A twin-hulled bait boat, 300 a year, needs the shell that closes its hull against rain and waves. Datum: boat's middle at keel level; x port, y aft, z up, in mm.

- Hull flange: top at z 190, x ±245.5, y ±415.5, with round bows at x ±175; between them its front edge is at y −245.5.
- Cover: seals on a flat face at z 222 around a hatch 360 wide, y −186 to 328, with a curved front.
- Six 7 mm inserts at (±120, −165), (±186, 84), (±120, 334) share a 600 N lift. A 12 mm square hoop backs the hatch edge.
- Top fittings: antenna 6.35 at (198, −214), switch 12 at (−193, −192), lamps 8 at (148, −211), (±175, 354).
- Line releases: 12 mm thread, 22 mm seat, at (±231.5, 240, 206) and (0, 402.5, 206). Lines hang 16 mm out and must run off the edge freely.
- Charging socket: 8 mm, aft, x −70, z 206.

This is a large, thin, weatherproof shell, and at 300 a year a one-sided forming tool suits it. I vacuum-form 3 mm ASA, which stands sunlight, and rout the hatch, the edge and the holes.

The underside lies on the hull flange at z 190. A lip runs down to z 186 around it with about 1 mm of play, so the flange's cut edge is covered and the deck finds its own place.

From there the walls rise to the cover's face at z 222. They lean 19 degrees, which releases the forming from its tool and still leaves a flat about 25 mm high between the rounded edges for each line release's 22 mm seat. The ledge outside the walls is only about 14 mm wide, and its edge is rounded 4 mm. A line that hangs 16 mm out comes down on that rounding and slides off outward.

The top edge is rounded 7 mm, so the sheet does not thin at a sharp corner. Insert holes are 7.2 mm, which leaves 0.1 mm all round for adhesive. The hoop under the hatch edge spreads the lift, so the sheet needs no ribs.

CAD program (build123d, mm):

```python
"""Deck."""

import functools
import math
from build123d import *

LENGTH, BEAM = 840, 500
FLANGE_Z = 190
DECK_Z = 222
DECK_WALL = 3
STEM_X = 175
LIP_PLAN = (BEAM / 2, 96, -LENGTH / 2, 19, -185, -185, LENGTH / 2, 18)
DECK_FOOT_PLAN = (236, 109, -404, 10, -170, -175, 407, 16)
DECK_TOP_PLAN = (226, 119, -394, 8, -150, -160, 397, 10)
LIP_CROSS_Y, DECK_CROSS_Y, DECK_RUN, LIP_DROP = -250, -236, 10, 4
DECK_LEAN = math.atan2(DECK_RUN, DECK_Z - FLANGE_Z - DECK_WALL)
HOUSE_FOOT = (170, -176, 318, 30)
FRONT_ANGLE = 37
HATCH_OUT = 10  # the hatch reaches so far out under the cover's flange, so that the boat's batteries pass upright
FRAME = 12
COVER_SCREW_X, COVER_SCREW_Y, COVER_SCREW_OUT = 120, 84, HATCH_OUT + FRAME / 2
INSERT_D = 7
RELEASE_Y = 240
RELEASE_Z = 206
RELEASE_THREAD = 12
GLUE_GAP = 0.1
JACK_X, JACK_THREAD = -70, 8
ANTENNA_AT = (198, -214)
SWITCH_AT, SWITCH_D = (-193, -192), 12
RED_AT = (148, -211)
GREEN_AT = (175, 354)
LIGHT_THREAD = 8
INSERT_HOLE = INSERT_D + 2 * GLUE_GAP
SIDES = (1, -1)


def deck_wall(heading, foot, along):
    """On the deck's sloping wall that faces heading: z points out of it, y is up."""
    out = foot - (RELEASE_Z - FLANGE_Z - DECK_WALL) * math.tan(DECK_LEAN)
    return Rot(Z=heading) * Plane((out, along, RELEASE_Z), (0, 1, 0), (math.cos(DECK_LEAN), 0, math.sin(DECK_LEAN))).location


def front_radius(plan):
    return plan[3] + (plan[0] - plan[3]) / math.sin(math.radians(FRONT_ANGLE))


def cover_screws():
    radius = front_radius(HOUSE_FOOT)
    front = HOUSE_FOOT[1] + radius - math.sqrt((radius + COVER_SCREW_OUT) ** 2 - COVER_SCREW_X**2)
    return [(side * x, y) for side in SIDES for x, y in ((COVER_SCREW_X, front), (HOUSE_FOOT[0] + COVER_SCREW_OUT, COVER_SCREW_Y), (COVER_SCREW_X, HOUSE_FOOT[2] + COVER_SCREW_OUT))]


RELEASES = [deck_wall(0, DECK_FOOT_PLAN[0], RELEASE_Y), deck_wall(180, DECK_FOOT_PLAN[0], -RELEASE_Y), deck_wall(90, DECK_FOOT_PLAN[6], 0)]
JACK = deck_wall(90, DECK_FOOT_PLAN[6], -JACK_X)
LIGHTS = [RED_AT, GREEN_AT, (-GREEN_AT[0], GREEN_AT[1])]


def inset(plan, d):
    outer, inner, bow, tip, outer_y, inner_y, stern, corner = plan
    return (outer - d, inner + d, bow + d, tip - d, outer_y, inner_y, stern - d, corner - d)


def float_plan(plan, z=0):
    """The port float from above: straight sides, two arcs that meet the round stem, a square stern."""
    outer, inner, bow, tip, outer_y, inner_y, stern, corner = plan
    centre, meets = Vector(STEM_X, bow + tip), []
    for x, y in ((outer, outer_y), (inner, inner_y)):
        across, along = abs(x - STEM_X), y - centre.Y
        radius = (across**2 + along**2 - tip**2) / (2 * (across - tip))
        meets.append(centre + (centre - Vector(x - math.copysign(radius, x - STEM_X), y)).normalized() * tip)
    with BuildSketch(Plane.XY.offset(z), mode=Mode.PRIVATE) as sketch:
        with BuildLine():
            Polyline((inner, inner_y), (inner, stern), (outer, stern), (outer, outer_y))
            TangentArc((outer, outer_y), meets[0], tangent=(0, -1))
            ThreePointArc(meets[0], (STEM_X, bow), meets[1])
            TangentArc((inner, inner_y), meets[1], tangent=(0, -1))
        make_face()
        fillet(sketch.vertices().group_by(Axis.Y)[-1], corner)
    return sketch.sketch.face()


def twin_plan(plan, cross, z=0, notch=8):
    """Both floats and the bridge between them, whose front edge lies at cross."""
    side = float_plan(plan)
    with BuildSketch(Plane.XY.offset(z), mode=Mode.PRIVATE) as sketch:
        add([side, side.mirror(Plane.YZ)])
        with Locations((0, cross)):
            Rectangle(2 * STEM_X, plan[6] - cross, align=(Align.CENTER, Align.MIN))
        fillet([v for v in sketch.vertices() if abs(v.Y - cross) < 0.001 and abs(v.X) < STEM_X], notch)
    return sketch.sketch.face()


def house_plan(plan, z=0, grow=0):
    """The cover's walls from above: straight sides and back, and an arc for a front."""
    half, front, back, corner = plan[0] + grow, plan[1] - grow, plan[2] + grow, plan[3] + grow
    sin, cos = math.sin(math.radians(FRONT_ANGLE)), math.cos(math.radians(FRONT_ANGLE))
    radius = front_radius(plan) + grow
    bow, side = (radius * sin, front + radius * (1 - cos)), front + radius - (radius - corner) * cos
    with BuildSketch(Plane.XY.offset(z), mode=Mode.PRIVATE) as sketch:
        with BuildLine():
            Polyline((-half, side), (-half, back), (half, back), (half, side))
            TangentArc((half, side), bow, tangent=(0, -1))
            ThreePointArc(bow, (0, front), (-bow[0], bow[1]))
            TangentArc((-half, side), (-bow[0], bow[1]), tangent=(0, -1))
        make_face()
        fillet(sketch.vertices().group_by(Axis.Y)[-1], corner)
    return sketch.sketch.face()


def hatch_plan():
    return house_plan(HOUSE_FOOT, 0, HATCH_OUT)


def level(shape, z):
    return [e for e in shape.edges() if all(abs((e @ t).Z - z) < 0.01 for t in (0, 0.3, 0.5, 1))]


def foot_of(shape):
    """The edges where a raised shape stands on its ledge."""
    return shape.faces().filter_by(Plane.XY).group_by(Axis.Z)[1][0].inner_wires()[0].edges()


@functools.cache
def deck_body(depth):
    """All that lies further than depth under the deck's outer skin, down to below its lip."""
    ledge, across = FLANGE_Z + DECK_WALL - depth, depth * math.tan(math.pi / 4 - DECK_LEAN / 2)
    with BuildPart() as raised:
        loft([twin_plan(inset(DECK_FOOT_PLAN, across), DECK_CROSS_Y + across, ledge, 6 + across),
              twin_plan(inset(DECK_TOP_PLAN, across), DECK_CROSS_Y + DECK_RUN + across, DECK_Z - depth, 10 + across)], ruled=True)
        fillet(level(raised.part, DECK_Z - depth), 7 - depth)
    with BuildPart() as body:
        loft([twin_plan(inset(LIP_PLAN, depth - 2), LIP_CROSS_Y + depth - 2, FLANGE_Z - 50, 4 + depth),
              twin_plan(inset(LIP_PLAN, depth + 0.5), LIP_CROSS_Y + depth + 0.5, ledge, 6 + depth)], ruled=True)
        fillet(level(body.part, ledge), 4 - depth)
        add(raised.part)
        fillet(foot_of(body.part), 1 + depth)
    return body.part


DECK_HOLES = [(*ANTENNA_AT, 6.5), (*SWITCH_AT, SWITCH_D + 0.3), *((*at, LIGHT_THREAD + 0.3) for at in LIGHTS), *((*at, INSERT_HOLE) for at in cover_screws())]

outside, inside, hatch = deck_body(0), deck_body(DECK_WALL), hatch_plan()
with BuildPart() as deck:
    add(outside)
    split(bisect_by=Plane.XY.offset(FLANGE_Z - LIP_DROP))
    add(inside, mode=Mode.SUBTRACT)
    extrude(Pos(Z=DECK_Z) * hatch, 5, both=True, mode=Mode.SUBTRACT)
    with BuildSketch(Plane.XY.offset(DECK_Z)):
        for x, y, diameter in DECK_HOLES:
            with Locations((x, y)):
                Circle(diameter / 2)
    extrude(amount=5, both=True, mode=Mode.SUBTRACT)
    with Locations(RELEASES):
        Cylinder((RELEASE_THREAD + 0.3) / 2, 10, mode=Mode.SUBTRACT)
    with Locations(JACK):
        Cylinder((JACK_THREAD + 0.2) / 2, 10, mode=Mode.SUBTRACT)

result = deck.part
```
